Each end of a delivery robot needs one holder for five sensors: 600 a year, indoors.

Datum: centre of the base's top plate, on its upper face; x across, y toward that end, z up. M4 threads in the plate are at (±55, 186).

The backs of these sensors stand upright at y = 202, centred at z = 18, with M3 screws from behind:
- camera at x = 0, screws ±30 mm from its centre;
- ultrasonic sensors at x = ±62, screws ±13 mm.

Two drop sensors, 32 mm wide, sit near x = ±112, about 21 mm up. They look 18 degrees down and 10 degrees outward, with screws ±12 mm. They find the floor from 216 mm above it, so their angle matters.

All leads leave from the sensors' backs. A lidar scans at z = 30, which must stay clear. Pillars begin at x = ±137. The sensors weigh about 70 g together and are shaken at sills.

What matters here is five directions held true to each other, so they all come from one blank: 1.5 mm DC01 steel, laser cut, folded and powder coated black. No sensor then needs setting by hand.

A foot lies on the plate with two 4.5 mm holes. From its edge rises a flange 172 mm wide, up to z = 24, for the camera and both ultrasonic sensors. Beside it stand two separate tabs, each 32 mm wide like its sensor. Their fold lines are turned 10 degrees and the tabs lean 18 degrees outward, so the folds alone aim the drop sensors. One degree of error moves the spot on the floor by about 40 mm.

The tabs end at about z = 26, below the lidar's plane. Behind each sensor a notch 13 mm wide, open at the top, lets the lead out after the sensor is screwed on.

CAD program (CadQuery, mm):

```python
"""Sensor bracket. An upright flange for camera and ultrasonic sensors, between two leaning tabs for the drop sensors."""

from math import cos, radians, sin, tan
import cadquery as cq

SHEET = 1.5
SIDES = (-1, 1)
CLEAR = {3: 3.4, 4: 4.5, 5: 5.5, 6: 6.6, 8: 9, 10: 11}
SENSOR_Y, SENSOR_Z, SENSOR_H, SENSOR_BAR_W, SENSOR_FOOT = 202, 18, 12, 172, 24
CAMERA_SCREW_X = 30
SONAR_X = 62
SONAR_SCREW_X = 13
SENSOR_NOTCH = 13
SENSOR_BAR_SCREWS = [(-55, 186), (55, 186)]
DROP_X = 112
DROP_Y = 201
DROP_DIP = 18
DROP_TOE = 10
DROP_RISE = 22
DROP_SIZE = (32, SENSOR_H, 10)
DROP_SCREW_X = 12


def polar(r, angle):
    return r * cos(radians(angle)), r * sin(radians(angle))


def notches(points):
    return (
        cq.Sketch()
        .push(points)
        .rect(SENSOR_NOTCH, 2 * SENSOR_H - 2)
        .reset()
        .vertices()
        .fillet(2)
    )


def flange(plane, height, dip=0, t=SHEET):
    """The section of a flange whose outer heel is at the plane's origin: x runs outward, y up."""
    angle = 90 - dip
    bend = 2 * t * tan(radians(angle / 2))
    nx, ny = polar(t, angle + 90)
    (ax, ay), (bx, by) = polar(bend, angle), polar(height, angle)
    return (
        cq.Workplane(plane)
        .moveTo(-3 * t, 0)
        .lineTo(-bend, 0)
        .tangentArcPoint((ax, ay), relative=False)
        .lineTo(bx, by)
        .lineTo(bx + nx, by + ny)
        .lineTo(ax + nx, ay + ny)
        .tangentArcPoint((-bend, t), relative=False)
        .lineTo(-3 * t, t)
        .close()
    )


SENSOR_SCREWS = [x + s * pitch for x, pitch in ((-SONAR_X, SONAR_SCREW_X), (0, CAMERA_SCREW_X), (SONAR_X, SONAR_SCREW_X)) for s in SIDES]
DROP_SCREWS = [(s * DROP_SCREW_X, 0) for s in SIDES]

# Where the right drop sensor's tab leaves the bracket: x runs outward, y up.
out_x, out_y = polar(1, 90 - DROP_TOE)
drop_heel = cq.Plane(origin=(DROP_X, DROP_Y, 0), xDir=(out_x, out_y, 0), normal=(out_y, -out_x, 0))

# The face of that tab, about the sensor: y runs up the tab, z along the beam.
drop_seat = cq.Plane(
    origin=drop_heel.toWorldCoords((*polar(DROP_RISE, 90 - DROP_DIP), 0)),
    xDir=drop_heel.zDir * -1,
    normal=drop_heel.xDir * cos(radians(DROP_DIP)) - drop_heel.yDir * sin(radians(DROP_DIP)),
)

back = SENSOR_Y - SENSOR_FOOT
inner, outer = (drop_heel.toWorldCoords((-2 * SHEET, 0, s * DROP_SIZE[0] / 2)) for s in SIDES)
half = [(outer.x, back), (outer.x, outer.y), (inner.x, inner.y), (SENSOR_BAR_W / 2, SENSOR_Y - 2 * SHEET)]

base = (
    cq.Workplane("XY")
    .polyline(half + [(-x, y) for x, y in reversed(half)])
    .close()
    .extrude(SHEET)
    .edges("|Z")
    .edges("<Y")
    .fillet(3)
)

upright = flange(cq.Plane.named("YZ", origin=(0, SENSOR_Y, 0)), SENSOR_Z + SENSOR_H / 2).extrude(SENSOR_BAR_W / 2, both=True)

bar_holes = cq.Workplane("XY").pushPoints(SENSOR_BAR_SCREWS).circle(CLEAR[4] / 2).extrude(SHEET)
sensor_face = cq.Workplane("XZ", origin=(0, SENSOR_Y, 0))
sensor_holes = sensor_face.pushPoints([(x, SENSOR_Z) for x in SENSOR_SCREWS]).circle(CLEAR[3] / 2).extrude(SHEET)
sensor_notches = sensor_face.placeSketch(
    notches([(x, SENSOR_Z + SENSOR_H / 2) for x in (-SONAR_X, 0, SONAR_X)])
).extrude(SHEET)

tab = (
    flange(drop_heel, DROP_RISE + 5, DROP_DIP)
    .extrude(DROP_SIZE[0] / 2, both=True)
    .cut(cq.Workplane(drop_seat).pushPoints(DROP_SCREWS).circle(CLEAR[3] / 2).extrude(-SHEET))
    .cut(cq.Workplane(drop_seat).placeSketch(notches([(0, SENSOR_H / 2)])).extrude(-SHEET))
)

result = (
    base.union(upright)
    .cut(bar_holes)
    .cut(sensor_holes)
    .cut(sensor_notches)
    .union(tab)
    .union(tab.mirror("YZ"))
)
```
